This is the bare circuit board for a desk robot's head, 150 a year, which stands parallel to the face and takes a 20 N push on its charging socket. From the head's middle (x right, z up, mm), it is fixed by 2.2 mm screws at (±16.5,11.5), (-16.5,-5) and (16.5,-11.5); the USB-C socket has its mouth at x=-29.85, z=0 and 0.8x0.3 legs at z=±4.32, set 2.6 and 6.4 behind the mouth. The left wall's inner face is at x=-28, with a 13.6 high groove to x=-28.95 for the board, and the head's inner corners are R10 about (±18,±8). A battery guard fills the space below z=-8.4 from x=-22.4 to 12.5, posts stand beyond x=21.7, leads pass over the top below a roof at z=17.2, and the board comes in 2.15 to the right of its place before it slides left.

The socket has to reach almost through the wall, so the board grows a nose, 13 mm wide, that enters the wall's groove and carries the socket to within 1.2 mm of its mouth. Four slots, 1.2 x 0.6 mm, take the socket's legs, so the plug's push does not hang on surface pads alone.

The rest of the outline follows the space. The lower edge stops at z = -8, 0.4 mm above the battery guard, and an ear 5.4 mm wide reaches down beside the guard to the fourth screw. The right edge at x = 19.2 leaves 0.35 mm to the posts while the board is still 2.15 mm out of place. The top at z = 14.2 leaves 3 mm under the roof for leads, and the upper left corner is cut at 45 degrees to clear the head's rounding.

It is etched FR4, 1.6 mm thick. The 2.7 mm screw holes let it be shifted until the socket is flush.

The model, in FreeCAD:

```python
"""Main board. Seen on its parts' side: y runs down the head."""

import FreeCAD as App
import Part
from FreeCAD import Vector

HEAD_W = 60
USB_LEG_PITCH, USB_LEGS = 8.64, (2.6, 6.4)  # the shell's legs: across, and back from the mouth
USB_SLOT_L, USB_SLOT_W = 1.2, 0.6
USB_RECESS, USB_OVERHANG = 0.15, 1.2  # a seated plug's body stands 0.45 off the mouth
USB_X = -HEAD_W / 2 + USB_RECESS
PCB_T, PCB_R = 1.6, 1
SCREW_HOLE = 2.7
SCREW_X, SCREW_Z, SCREW_LOW_Z, SCREW_EDGE = 16.5, 11.5, -5, 2.7  # between the right pair, a small board with the buttons goes in to the right wall before this one
BOARD_SCREWS = [(-SCREW_X, SCREW_LOW_Z), (SCREW_X, SCREW_Z)]
COVER_SCREWS = [(-SCREW_X, SCREW_Z), (SCREW_X, -SCREW_Z)]
SCREWS = BOARD_SCREWS + COVER_SCREWS
MAIN_LEFT, MAIN_RIGHT, MAIN_LOW, MAIN_HIGH = USB_X + USB_OVERHANG, SCREW_X + SCREW_EDGE, -8, SCREW_Z + SCREW_EDGE
MAIN_NOSE_W, MAIN_NOSE_L = 13, 1


def main_board_corners():
    """The outline in the head's x and z: a nose on the left carries the USB socket into the wall, and an ear reaches down beside the cell."""
    nose, neck, ear = MAIN_NOSE_W / 2, MAIN_LEFT + MAIN_NOSE_L, SCREW_X - SCREW_EDGE
    return [(MAIN_RIGHT, -MAIN_HIGH), (MAIN_RIGHT, MAIN_HIGH), (neck + MAIN_HIGH - nose, MAIN_HIGH), (neck, nose), (MAIN_LEFT, nose),
            (MAIN_LEFT, -nose), (neck, -nose), (neck - MAIN_LOW - nose, MAIN_LOW), (ear, MAIN_LOW), (ear, -MAIN_HIGH)]


def slot(x, y):
    """A leg's slot, long in x, through the board."""
    r, h = USB_SLOT_W / 2, (USB_SLOT_L - USB_SLOT_W) / 2
    a, b = Vector(x - h, y - r, 0), Vector(x + h, y - r, 0)
    c, d = Vector(x + h, y + r, 0), Vector(x - h, y + r, 0)
    wire = Part.Wire([
        Part.LineSegment(a, b).toShape(),
        Part.Arc(b, Vector(x + h + r, y, 0), c).toShape(),
        Part.LineSegment(c, d).toShape(),
        Part.Arc(d, Vector(x - h - r, y, 0), a).toShape(),
    ])
    return Part.Face(wire).extrude(Vector(0, 0, PCB_T))


points = [Vector(x, -z, 0) for x, z in main_board_corners()]
outline = Part.Face(Part.makePolygon(points + points[:1]))
board = outline.extrude(Vector(0, 0, PCB_T))

# the upright edges of the right end and the ear
corners = [e for e in board.Edges if abs(e.CenterOfMass.z - PCB_T / 2) < 1e-6 and e.CenterOfMass.x > 0]
board = board.makeFillet(PCB_R, corners)

holes = [Part.makeCylinder(SCREW_HOLE / 2, PCB_T, Vector(x, -z, 0)) for x, z in SCREWS]
holes += [slot(USB_X + back, s * USB_LEG_PITCH / 2) for back in USB_LEGS for s in (-1, 1)]
board = board.cut(holes)

result = board
Part.show(result)
```
